This housing is the moving hand of a robot's wrist: it tilts 125° each way about y and carries the flange-turning reducer on x. From the crossing of the axes, the tilting reducer's face lies at y 52, with an 80 mm spigot and nine M10 screws at radius 56, every 30° from 60° to 300° off +x. At the other end, y −57 to −40, a bearing and a seal of 85 mm outside diameter turn on a fixed trunnion. The second reducer has a 126 mm body, a 160 mm flange seated at x 155 and twelve M6 screws on 144 mm; its input shaft runs in an 80 mm bearing at x 96 to 112. Two meshing mitre gears, 74 mm across, turn inside in grease. Tilting torque peaks at 2,400 N m, the wrist is washed down, and 3,000 are needed a year.

Two crossing tubes follow the two axes. The hub is 136 mm across, the neck about 102 mm, and the mitre gears have only 1.2 mm all round in the neck. A sand core can put a wall 1.5 mm out, in size and place together, so in a tube left as cast a gear may rub. Both tubes are therefore cored to about 70 mm and bored true in the same set-ups as their seats, the hub to 77 mm and the neck to 76 mm. That takes 3.5 mm off each wall, so it cleans up even where the core is 1.5 mm out.

The neck is weakest where it is bored to 80 mm for the input bearing. Even the full 2,400 N m on its section modulus of 65 cm³ gives 37 MPa. Ductile iron takes this with a wide margin and stands knocks at the hand better than grey iron.

It is sand-cast round one core and machined in three set-ups, one for each open end. All the hub's bores lie on the tilt axis; the reducer's 126 mm pilot, the input bearing's seat and the neck are bored together from the front.

The neck widens to 160 mm to match the second reducer's flange. A grease port and its outlet lie on opposite sides, just behind that flange.

The model, in CadQuery:

```python
"""Bend housing."""

import math
import cadquery as cq


def polar(radius, angle):
    return radius * math.cos(math.radians(angle)), radius * math.sin(math.radians(angle))


def circle_of(count, d, start=0):
    return [polar(d / 2, start + k * 360 / count) for k in range(count)]


def facing(way, x=0, y=0, z=0):
    """The plane through a point that looks along "+X" ... "-Z"."""
    normal = tuple((way[1] == axis) * int(way[0] + "1") for axis in "XYZ")
    return cq.Plane(origin=(x, y, z), xDir=(0, 1, 0) if way[1] == "X" else (1, 0, 0), normal=normal)


STOCK = 4
LEAD_IN = 0.5
CLEARANCE = {4: 4.5, 5: 5.5, 6: 6.6, 8: 9, 10: 11, 12: 13.5, 16: 17.5, 20: 24}
PITCH = {4: 0.7, 5: 0.8, 6: 1, 8: 1.25, 10: 1.5, 12: 1.75, 16: 2, 20: 2.5, 24: 3}
SEATED = 0.02
NIPPLE_THREAD = 8
J5_REDUCER = dict(spigot=80, carrier_bolts=(10, [polar(56, a) for a in range(60, 301, 30)]))
J6_REDUCER = dict(flange=(13, 35), body_d=126, case_bolts=(6, circle_of(12, 144, 15)))
REDUCER_SPIGOT = 5
B6010 = dict(bore=50, outside=80, width=16)
B6813 = dict(bore=65, outside=85, width=10)
J5_FACE_Y = 52
TRUNNION_END_Y = -40
BEND_HUB_D, BEND_HUB_Y, BEND_NECK_D, J6_FACE_X, J6_BEARING_X = 136, -57, 104, 190, 96
BEND_HUB_BORE, BEND_NECK_BORE = 77, 76  # bored true, as the mitre gears clear the neck by only 1.2
J6_NIPPLE_AT, J6_OUTLET_AT = (facing(way, 126, y) for way, y in (("+Y", 58), ("-Y", -58)))
FLANGE_D = 160


def spun(profile, plane):
    """The solid of a profile (radius, height) about a plane's normal."""
    solid = cq.Workplane("XZ").polyline(profile).close().revolve(360, (0, 0, 0), (0, 1, 0)).val()
    return cq.Workplane(obj=solid.moved(plane.location))


def bored(plane, d, depth, fit=False):
    """The cutter of a round seat below the plane; a fit has a lead-in."""
    mouth = [(d / 2, -LEAD_IN), (d / 2 + LEAD_IN, 0)] if fit else [(d / 2, 0)]
    return spun([(0, -depth), (d / 2, -depth), *mouth, (0, 0)], plane)


def tapped(plane, thread, spots, depth):
    """The cutters of blind threads of that depth, drilled three pitches further."""
    pitch = PITCH[thread]
    core, deep = (thread - pitch) / 2, depth + 3 * pitch
    hole = spun([(0, -deep - core * math.tan(math.radians(20))), (core, -deep), (core, -depth),
                 (thread / 2, -depth), (thread / 2, 0), (0, 0)], cq.Plane.XY()).val()
    return cq.Workplane(plane).pushPoints(spots).eachpoint(lambda loc: hole.moved(loc), True)


front_x = J6_FACE_X - J6_REDUCER["flange"][1]
drive, idle, front = facing("+Y", y=J5_FACE_Y), facing("-Y", y=BEND_HUB_Y), facing("+X", front_x)

neck = (
    spun([(0, 0), (BEND_NECK_D / 2 - 1, 0), (BEND_NECK_D / 2 - 1, 114), (FLANGE_D / 2, 134), (FLANGE_D / 2, front_x), (0, front_x)],
         facing("+X"))
    .edges(cq.selectors.NearestToPointSelector((114, 0, 0))).fillet(6)
    .edges(cq.selectors.NearestToPointSelector((134, 0, 0))).fillet(4)
)

# the hub has stock on the J5 side, to leave room for the fillet round the neck
housing = (
    cq.Workplane(drive).workplane(offset=STOCK)
    .circle(BEND_HUB_D / 2).extrude(BEND_HUB_Y - J5_FACE_Y - STOCK)
    .union(neck)
    .edges("not (%LINE or %CIRCLE)").fillet(4)
)

# J5 reducer face, pilot, hub bore and carrier threads
housing = (
    housing
    .cut(cq.Workplane(drive).circle(BEND_HUB_D / 2 + 2).extrude(STOCK + 1))
    .cut(bored(drive, J5_REDUCER["spigot"], REDUCER_SPIGOT + 1, fit=True))
    .cut(bored(drive, BEND_HUB_BORE, J5_FACE_Y - TRUNNION_END_Y + 1))
    .cut(tapped(drive, *J5_REDUCER["carrier_bolts"], 22))
)

# bearing and seal seat
housing = housing.cut(bored(idle, B6813["outside"] - SEATED, TRUNNION_END_Y - BEND_HUB_Y, fit=True))

# J6 reducer pilot, input bearing seat, neck bore and case threads
housing = (
    housing
    .cut(bored(front, J6_REDUCER["body_d"], 16, fit=True))
    .cut(bored(facing("+X", front_x - 16), B6010["outside"] - SEATED, front_x - 16 - J6_BEARING_X, fit=True))
    .cut(bored(front, BEND_NECK_BORE, front_x))
    .cut(tapped(front, *J6_REDUCER["case_bolts"], 13))
)

# grease ports: seat, thread and grease way
for port in (J6_NIPPLE_AT, J6_OUTLET_AT):
    housing = (
        housing
        .cut(cq.Workplane(port).circle(18 / 2).extrude(23))
        .cut(tapped(port, NIPPLE_THREAD, [(0, 0)], 8))
        .cut(bored(port, CLEARANCE[6], 22))
    )

result = housing
```
